- Upper cover of a robot's mast head, IP65, lifted off for service.
- Datum: mast axis, top of the lower bowl's rim; front is 270°.
- Bowl: rim radius 113.5 to 116.5, with a 2 mm foam seal to squeeze to 1.4. Lugs level with the rim, and outward M4 threads 24 below it, at 90, 210 and 330°. In front the rim rises 28 as a tongue, 82 wide at its foot, over a camera that needs a free view.
- Six cameras every 60° from 0°, 26 up, lenses at radius 108; round panes 32 × 2.
- Twelve lamps every 30° from 15°, 55 up; panes 16 × 9 × 2.
- On top, 135 up: a 3 kg camera unit, foot radius 85, with an O-ring under it at radius 78.5 that seals on the cover, and M4 threads at radius 66 (30, 150, 270°). Its mechanism hangs down within radius 54, and reaches 64.5 towards 90°, 44 wide.
- Jolts of 3 g.
- 100 a year.

Eighteen windows looking outward in a closed ring would need a mould with many slides, which 100 a year can't repay. I print it in one piece in tough resin, then smooth and paint it against the sun.

The wall is 3, and the top 4, as it carries the camera unit. The top's opening has a radius of 58, with a 48 square beside it for the motor.

Except at the notch in front, the skirt, 120 in radius, hangs at least 38 below the bowl's rim, so rain drips off outside the joint. Inside, a ledge stops 1.4 above the rim and squeezes the seal. Three feet stand on the bowl's lugs and set that gap, so the camera unit's weight can't crush the foam.

Panes sit in rebates, and the openings flare outward to keep the cameras' view clear. In front, a flared notch follows the bowl's tongue and frees the lower camera.

CAD program (build123d, mm):

```python
"""Head cap. z counts from the ground, so the brief's datum, the top of the bowl's rim, lies at z = 1494; the mast's axis is the z axis."""

import math
from build123d import *

X, Y, Z = Vector(1, 0, 0), Vector(0, 1, 0), Vector(0, 0, 1)
ON_FLOOR = (Align.CENTER, Align.CENTER, Align.MIN)
CLEAR = {3: 3.4, 4: 4.5, 5: 5.5, 6: 6.6, 8: 9, 10: 11, 12: 13}  # clearance holes
LEAD_IN = 0.5
SEAL_GAP = 1.4
PANE_SUNK = 3
MAST_TOP = 1333
PRINT_WALL = 3
BOWL_RIM_Z, BOWL_R, BAND_Z, BAND_R, CAP_TOP = 1494, (91, 116.5), 1448, 120, 1629
BOWL_TONGUE = ((41, BOWL_RIM_Z), (21, 1522))  # (x, z): the rim rises behind the cap's notch
PANORAMA_Z = 1520
PANORAMA_R = 114
HEAD_WINDOW = (32,)
BEACON_Z = 1549
BEACONS = 12
BEACON_LENS = (16, 9)
CARRIER_R = 89
BAND_SCREW_Z = 1470
GEAR_MODULE = 1
WHEEL_TEETH = 68
PINION_TEETH = 17
GEAR_CENTRES = GEAR_MODULE * (WHEEL_TEETH + PINION_TEETH) / 2
BASE_SCREW_R = 66


def at(origin, z=Z, x=None):
    """A place with its z, and optionally its x, along the given ways."""
    return Location(Plane(tuple(Vector(origin)), x_dir=x and tuple(Vector(x)), z_dir=tuple(Vector(z))))


def polar(radius, angle, z=0):
    return Vector(radius * math.cos(math.radians(angle)), radius * math.sin(math.radians(angle)), z)


def ring(radius, count, start=0, z=0, way=Z):
    """Places on a bolt circle."""
    return [at(polar(radius, start + 360 * k / count, z), way) for k in range(count)]


def radial(radius, angle, z):
    """A place that looks outward from the z axis, with its y up."""
    return at(polar(radius, angle, z), polar(1, angle), polar(1, angle + 90))


def lifted(places, by):
    return [p * Pos(0, 0, by) for p in places]


def symmetric(half):
    """An outline from its half at x >= 0."""
    return [*half, *((-x, y) for x, y in reversed(half) if x)]


def outline(points, radius=0, plane=Plane.XY, inset=0):
    """A polygon as a sketch, with its corners rounded, and drawn in by inset."""
    with BuildSketch(plane) as sketch:
        with BuildLine():
            if radius:
                FilletPolyline(*points, radius=radius, close=True)
            else:
                Polyline(*points, close=True)
        make_face()
        if inset:
            offset(amount=-inset)
    return sketch.sketch


def pad(width, height, radius, plane=Plane.XY):
    """A rounded rectangle as a sketch."""
    with BuildSketch(plane) as sketch:
        RectangleRounded(width, height, radius)
    return sketch.sketch


def boss(places, d, height, mode=Mode.ADD):
    """Cylinders that rise from the places."""
    with Locations(*places):
        Cylinder(d / 2, height, align=ON_FLOOR, mode=mode)


def bore(places, d, depth, above=0):
    """Holes that sink into the places, and start so far above them."""
    boss(lifted(places, -depth), d, depth + above, Mode.SUBTRACT)


def block(low, high, mode=Mode.ADD):
    """A box between two opposite corners."""
    with Locations((Vector(low) + Vector(high)) / 2):
        Box(*(abs(v) for v in Vector(high) - Vector(low)), mode=mode)


def spin(profile, mode=Mode.ADD):
    """Revolves a closed (radius, z) profile about z."""
    revolve(outline(profile, plane=Plane.XZ), Axis.Z, mode=mode)


def stepped(steps, way=1, lead=LEAD_IN):
    """The (radius, z) line of a shaft (way 1) or bore (-1) from z0, d1, z1, d2, z2 ..., with a lead-in on each free corner."""
    zs, radii, line = steps[::2], [d / 2 for d in steps[1::2]], []
    for k, r in enumerate(radii):
        free = [r and (not 0 <= n < len(radii) or way * (r - radii[n]) > lead) for n in (k - 1, k + 1)]
        line += [(r - way * lead, zs[k]), (r, zs[k] + lead)] if free[0] and lead else [(r, zs[k])]
        line += [(r, zs[k + 1] - lead), (r - way * lead, zs[k + 1])] if free[1] and lead else [(r, zs[k + 1])]
    return line


def turn(outside, inside=None, lead=LEAD_IN):
    """Adds a turned body from its outer and inner steps."""
    spin(stepped(outside, 1, lead) + stepped(inside or (outside[0], 0, outside[-1]), -1, lead)[::-1])


def facing(y):
    """The place of a plate across the robot: its x and y are the robot's x and z."""
    return at((0, y, 0), -Y, X)


def pane_outline(size, grow=0, plane=Plane.XY):
    """A round pane from (d,), or an oblong one from (width, height)."""
    with BuildSketch(plane) as sketch:
        if len(size) == 1:
            Circle((size[0] + grow) / 2)
        else:
            RectangleRounded(size[0] + grow, size[1] + grow, max(4, size[1] // 4) + grow / 2)
    return sketch.sketch


def windows(places, size, above=8):
    """Adds a frame behind each place and sinks the rebate of a pane into it."""
    for place in places:
        extrude(pane_outline(size, 6, Plane(place).offset(-0.5)), -4.5)
        extrude(pane_outline(size, 0.3, Plane(place).offset(-PANE_SUNK)), PANE_SUNK + above, mode=Mode.SUBTRACT)


PANORAMA = [radial(PANORAMA_R, angle, PANORAMA_Z) for angle in range(0, 360, 60)]
BEACON_WINDOWS = [radial(BAND_R - 1.5, (k + 0.5) * 360 / BEACONS, BEACON_Z) for k in range(BEACONS)]
BASE_SCREWS, BAND_SCREWS = ring(BASE_SCREW_R, 3, 30, CAP_TOP - 4, -Z), [radial(BAND_R, angle, BAND_SCREW_Z) for angle in (90, 210, 330)]


def under_rim(lift, mode):
    """All that lies under the bowl's rim, were that so much higher."""
    with BuildPart(mode=Mode.PRIVATE) as room:
        block((-130, -130, MAST_TOP - 10), (130, 130, BOWL_RIM_Z + lift))
        extrude(outline(symmetric([(BOWL_TONGUE[0][0], BAND_Z), *BOWL_TONGUE]), 0.5, Plane.XZ, -lift), 130, dir=-Y)
    add(room.part, mode=mode)


def on_rim(inside, outside, low, high):
    """A strip between two radii that follows the bowl's rim, from low to high above it."""
    with BuildPart() as strip:
        turn(*((BOWL_RIM_Z - 1, 2 * r, BOWL_TONGUE[1][1] + 10) for r in (outside, inside)), 0)
        under_rim(high, Mode.INTERSECT)
        under_rim(low, Mode.SUBTRACT)
    return strip.part


CAP_PROFILE = ((BAND_R, BAND_Z), (BAND_R, 1572), (124, 1576), (124, 1602), (120, 1606), (98, 1616), (85, CAP_TOP), (58, CAP_TOP))
CAP_NOTCH, CAP_NOTCH_APEX = ((104, BAND_Z - 1), (18, 1531)), -60  # the notch flares from its apex, so that its edge is bevelled
CAP_STEP = ((-76, BAND_Z - 1), (-68, BAND_Z + 8), (130, BAND_Z + 8), (130, BAND_Z - 1))  # (y, z): the skirt is shorter behind the two cheeks

inside = [(58, CAP_TOP - 4), (84, CAP_TOP - 4), (97, 1613), (121, 1601), (121, 1577), (BAND_R - PRINT_WALL, 1573), (BAND_R - PRINT_WALL, BAND_Z)]
with BuildPart() as cap:
    spin([*CAP_PROFILE, *inside])
    add(on_rim(BOWL_R[1] - 4.5, BAND_R - 2, SEAL_GAP, SEAL_GAP + PRINT_WALL))  # ledge that squeezes the seal on the bowl's rim
    loft([Vertex(0, CAP_NOTCH_APEX, BAND_Z - 1), outline(symmetric(CAP_NOTCH), plane=Plane(facing(-130))).face()], ruled=True, mode=Mode.SUBTRACT)
    extrude(outline(CAP_STEP, plane=Plane.YZ), 130, both=True, mode=Mode.SUBTRACT)
    boss(lifted(PANORAMA, -5), HEAD_WINDOW[0] + 16, 8.4)
    windows(PANORAMA, HEAD_WINDOW, 0)
    with Locations(*PANORAMA):
        Cone(HEAD_WINDOW[0] / 2 + 0.5, HEAD_WINDOW[0] / 2 + 8, BAND_R - PANORAMA_R + 0.5, align=ON_FLOOR, mode=Mode.SUBTRACT)
    bore(PANORAMA, HEAD_WINDOW[0] - 5, 6)
    windows(BEACON_WINDOWS, BEACON_LENS)
    for place in map(Plane, BEACON_WINDOWS):
        extrude(pane_outline(BEACON_LENS, -3, place), -6, mode=Mode.SUBTRACT)
        loft([pane_outline(BEACON_LENS, 0.3, place), pane_outline(BEACON_LENS, 8, place.offset(2))], ruled=True, mode=Mode.SUBTRACT)
    extrude(pad(48, 48, 4, Plane((0, GEAR_CENTRES, CAP_TOP))), -4, mode=Mode.SUBTRACT)  # way in for the pan motor
    for screw in BAND_SCREWS:
        foot = [(CARRIER_R + 18, 0), (BOWL_R[1] - 4, 0), (BOWL_R[1] - 4, SEAL_GAP + 1), (BAND_R - 2, SEAL_GAP + 1), (BAND_R - 2, 16), (CARRIER_R + 18, 6)]
        extrude(outline(foot, plane=Plane((0, 0, BOWL_RIM_Z), Plane(screw).z_dir, -Plane(screw).x_dir)), 5, both=True)  # it stands on the bowl's lugs, inside the seal
    bore(BASE_SCREWS + BAND_SCREWS, CLEAR[4], 4)

result = cap.part
```
